- Keeps an actuator's cable from kinking where it leaves its connection box, and takes the pull on the cable.
- Datum: cable axis at the box's outer face.
- Cable: 6.5 mm round, PVC jacket, running right through and ending 4 mm inside the box. It may be bent up or to either side; below it the actuator is in the way.
- Box wall: 2 mm thick, with a slot 8.5 wide that runs from 6.5 below the axis to 4.2 above it. The slot is open at the bottom, and the box is lowered over the part.
- Behind the wall: a flat inner face about 11 wide between rounded corners, with 2 mm of depth free before the wires spread.
- The actuator's side face lies 6.5 below the axis along the whole part. Directly under the part, a band 12 wide is sunk 0.5 deeper into it.
- Indoors; 1,500 a year.

The part has to grip the jacket and bend with it, so it is TPU, injection moulded directly over the cable.

Inside the box a neck fills the slot. Behind the wall, ears 11 mm wide overlap the slot by 1.25 mm on each side and take the pull.

Outside, the body is 16 mm long and narrows from 12.5 to 11 mm. The large end stays at least 0.25 mm off the actuator's side. A plain cone of this thickness would be stiff and move the kink to its tip. Five slots, each 1.3 mm wide, therefore cut it into rings and leave 0.9 mm of rubber round the jacket. Each slot is bridged at two opposite places by webs 1.7 mm wide, turned by a quarter from one slot to the next, so the part can give both ways.

The mould parts through the cable's axis. The slots then open in the direction of pull and need no slides.

The model, in CadQuery:

```python
"""Strain relief. Drawn along z, outward from the box's outer face; -y is down, toward the actuator's side."""

import cadquery as cq

BREAK = 0.3
BOX_WALL = 2
RELIEF_L, RELIEF_D, RELIEF_TIP_D = 16, 12.5, 11
SLOT_FIRST, SLOT_PITCH, SLOT_W, SLOTS, SLOT_BRIDGE = 2, 2.7, 1.3, 5, 1.7
SLOT_ROOT_D = 8.3
NECK_W, NECK_H, EAR_W, EAR_H, EAR_T = 8.5, 10.7, 11, 9.5, 2  # the relief's root in the box
CABLE_D = 6.5
CABLE_H = 6.5


def turned(points):
    """A half section of (diameter, z) points, revolved about z."""
    return cq.Workplane("XZ").polyline([(d / 2, z) for d, z in points]).close().revolve(360, (0, 0), (0, 1))


cone = turned([(0, 0), (RELIEF_D, 0), (RELIEF_D, SLOT_FIRST), (RELIEF_TIP_D, RELIEF_L), (0, RELIEF_L)])
slots = [SLOT_FIRST + i * SLOT_PITCH for i in range(SLOTS)]

relief = cone
for z in slots:
    relief = relief.cut(
        cq.Workplane("XY", origin=(0, 0, z)).circle(RELIEF_D).circle(SLOT_ROOT_D / 2).extrude(SLOT_W)
    )
relief = (
    relief.edges("%CIRCLE")
    .filter(lambda e: e.radius() > SLOT_ROOT_D / 2 + 1 and 1 < e.Center().z < RELIEF_L - 1)
    .fillet(BREAK)
)

# Each slot is bridged twice, a quarter turn on from the last.
for i, z in enumerate(slots):
    bridge = (
        cq.Workplane("XY", origin=(0, 0, z - BREAK))
        .box(2 * RELIEF_D, SLOT_BRIDGE, SLOT_W + 2 * BREAK, centered=(True, True, False))
        .rotate((0, 0, 0), (0, 0, 1), 90 * (i % 2))
    )
    relief = relief.union(bridge.intersect(cone))

root = cq.Workplane("XY", origin=(0, -CABLE_H, -BOX_WALL - EAR_T))
neck = root.box(NECK_W, NECK_H, BOX_WALL + EAR_T, centered=(True, False, False))
ears = root.box(EAR_W, EAR_H, EAR_T, centered=(True, False, False))
cable = cq.Workplane("XY").cylinder(3 * RELIEF_L, CABLE_D / 2)

result = relief.union(neck).union(ears).cut(cable)
```
